Something soft has to support the battery of a small flying toy from below. The battery is a 4 g pouch cell, 23 × 15 mm and 6.5 mm thick, hung from tape above. Its underside is 3.1 mm over the plastic floor when new, and it may swell by a tenth of its thickness with age. Nothing hard may press on it.

The floor is flat over a width of 14.7 mm. Along the other direction 17.8 mm is free between two posts. Landings reach 10 g, or 0.4 N from the cell. The piece must stay put while the cell is lowered onto it. Yearly need: 100,000.

A pouch cell wants even, soft support, so I use a block of soft self-adhesive foam, die cut from sheet. The adhesive keeps it on the floor during assembly.

It is 4 mm thick for a 3.1 mm gap, so it always touches the cell. When the cell has swollen by 0.65 mm the gap is 2.45 mm and the foam is squeezed by 39%, which soft foam can still take.

The outline is 14 × 12 mm. That fits the flat floor with 0.35 mm at each side and stays well clear of the posts. A 10 g landing spreads 0.4 N over 167 mm², about 2.4 kPa. The corners are rounded to 1 mm.

The part in CadQuery (millimetres):

```python
"""Cell bed. Soft foam between the flat floor and the cell: it takes landings and gives as the cell swells."""

import cadquery as cq

FOAM_CORNER = 1
BED_L, BED_W, BED_T = 14, 12, 4  # squeezed to 3.1 under the new cell, to 2.45 when that has swollen by a tenth

bed = (
    cq.Workplane("XY")
    .rect(BED_L, BED_W)
    .extrude(BED_T)
    .edges("|Z")
    .fillet(FOAM_CORNER)
)

result = bed
```
